A 6 mm motor in a servo needs a pinion on its 0.8 mm shaft, which has a flat 0.25 mm from the axis and ends 14.4 mm above the case's underside. All heights are from there. The motor's fixed pilot ends at 13.25 mm, and up to 14.3 mm the shaft stands in a hole 2.41 mm across.

The pinion drives a 26-tooth wheel at 3.25:1: module 0.11, 20 degrees, shift -0.1, centre distance 1.906 mm, between 14.95 and 15.7 mm. Small moulding pips stand on the underside of that wheel. Another wheel sweeps over the shaft from 16.05 mm up. Stall torque is up to 0.66 N mm and speed up to 21,500 rpm, in dry or damp air. The pinion must never slip. 100,000 a year are needed.

Eight teeth of module 0.11 have a root circle of 0.7 mm, smaller than the 0.8 mm shaft. The bore therefore cannot run through them. The teeth stand solid above the shaft's end, and a hub below takes the grip.

The hub is 2.2 mm across and fills most of the hole round it, ending level with the hole's top. A neck of 1.4 mm carries on to 14.65 mm, so the pips under the wheel pass beside it and over the hub. The teeth end at 15.8 mm, 0.25 mm under the wheel that sweeps above.

The blind bore is 0.03 mm tight on the shaft and has a matching flat, which carries the torque. Acetal suits this: it takes up little moisture, so the press keeps its size, and it runs well at high speed. It is moulded with a pin gate in the middle of the teeth's free end, which feeds all eight alike. The pip left there, up to 0.1 mm high, stays 0.15 mm under the wheel above. Under the hub it would rub on the motor's pilot, which is only 0.1 mm away.

The model, in CadQuery:

```python
"""Motor pinion. Solid teeth over a neck and a hub, whose blind flatted bore bottoms on the motor's shaft.

The solid's origin is the middle of the hub's underside, 13.35 mm above the case's underside, from which the constants give their heights.
"""

import math
import cadquery as cq

FINE_LEAD_IN = 0.12
BAND_FLOOR = (13.7, 14.3)  # underside and top of the case's floor round the hub

PRESSURE = math.radians(20)
PINION_ADDENDUM, PINION_DEDENDUM, ROOT_BLEND = 0.93, 1.2, 0.45  # in modules
PINION_LASH = 0.005
ROOT_RELIEF = 0.01  # deepens the pinion's roots, to clear the corners of the wheel's tips
MODULE, PINION_TEETH = 0.11, 8
PINION_SHIFT = 0.45  # The pinion is shifted out against undercut.
PINION_Z = 15.8  # the pinion's free end
MOTOR_SHAFT_D, MOTOR_SHAFT_FLAT, MOTOR_SHAFT_TOP = 0.8, 0.25, 14.4
PINION_HUB_D, PINION_HUB_Z, PINION_PRESS = 2.2, (13.35, BAND_FLOOR[1]), 0.03
PINION_NECK_D, PINION_NECK_TOP = 1.4, 14.65  # the gate pips under the first wheel pass beside the neck and over the hub


def involute(angle):
    return math.tan(angle) - angle


def tooth_outline(module, teeth, shift, radii, lash):
    """Involute teeth with fully rounded roots; one tooth points along +x."""
    root, tip = radii
    base = module * teeth / 2 * math.cos(PRESSURE)
    foot = max(base, root + ROOT_BLEND * module)
    thick = (math.pi / 2 + 2 * shift * math.tan(PRESSURE) - lash / module) / teeth + involute(PRESSURE)
    flank = [(r, thick - involute(math.acos(base / r))) for r in (foot + (tip - foot) * part for part in (0, 0.12, 0.35, 0.65, 1))]
    pitch = 2 * math.pi / teeth

    def point(radius, angle):
        return radius * math.cos(angle), radius * math.sin(angle)

    outline = cq.Workplane("XY").moveTo(*point(foot, -flank[0][1]))
    for middle in (k * pitch for k in range(teeth)):
        rising = [point(r, middle - half) for r, half in flank]
        falling = [point(r, middle + half) for r, half in reversed(flank)]
        outline = (
            outline.spline(rising[1:], includeCurrent=True)
            .lineTo(*falling[0])
            .spline(falling[1:], includeCurrent=True)
            .threePointArc(point(root, middle + pitch / 2), point(foot, middle + pitch - flank[0][1]))
        )
    return outline.close()


def turned(*points):
    """A solid of revolution about z, from (radius, z) points."""
    return cq.Workplane("XZ").polyline(points).close().revolve(360, (0, 0, 0), (0, 1, 0))


hub, neck, length, bore = (z - PINION_HUB_Z[0] for z in (PINION_HUB_Z[1], PINION_NECK_TOP, PINION_Z, MOTOR_SHAFT_TOP))
middle = PINION_TEETH / 2 + PINION_SHIFT
root = MODULE * (middle - PINION_DEDENDUM) - ROOT_RELIEF
tip = MODULE * (middle + PINION_ADDENDUM)
draft = math.tan(math.radians(1))

teeth = tooth_outline(MODULE, PINION_TEETH, PINION_SHIFT, (root, tip), PINION_LASH).extrude(length)

# Chamfers all teeth at the free end
bevel = turned((tip - MODULE, length), (tip + MODULE, length), (tip + MODULE, length - 2 * MODULE))

hub_and_neck = turned(
    (0, 0),
    (PINION_HUB_D / 2 - hub * draft, 0),
    (PINION_HUB_D / 2, hub),
    (PINION_NECK_D / 2, hub),
    (PINION_NECK_D / 2 - (neck - hub) * draft, neck),
    (0, neck),
)

# A circle with a flat on its +x side
bore_radius = (MOTOR_SHAFT_D - PINION_PRESS) / 2
flat = MOTOR_SHAFT_FLAT - PINION_PRESS / 2
half_flat = math.sqrt(bore_radius**2 - flat**2)
flatted_bore = (
    cq.Workplane("XY")
    .moveTo(flat, half_flat)
    .threePointArc((-bore_radius, 0), (flat, -half_flat))
    .close()
    .extrude(bore)
)

lead_in = turned(
    (0, 0),
    ((MOTOR_SHAFT_D + FINE_LEAD_IN) / 2, 0),
    (MOTOR_SHAFT_FLAT - FINE_LEAD_IN / 2, 0.25),
    (0, 0.25),
)

result = teeth.cut(bevel).union(hub_and_neck).cut(flatted_bore).cut(lead_in)
```
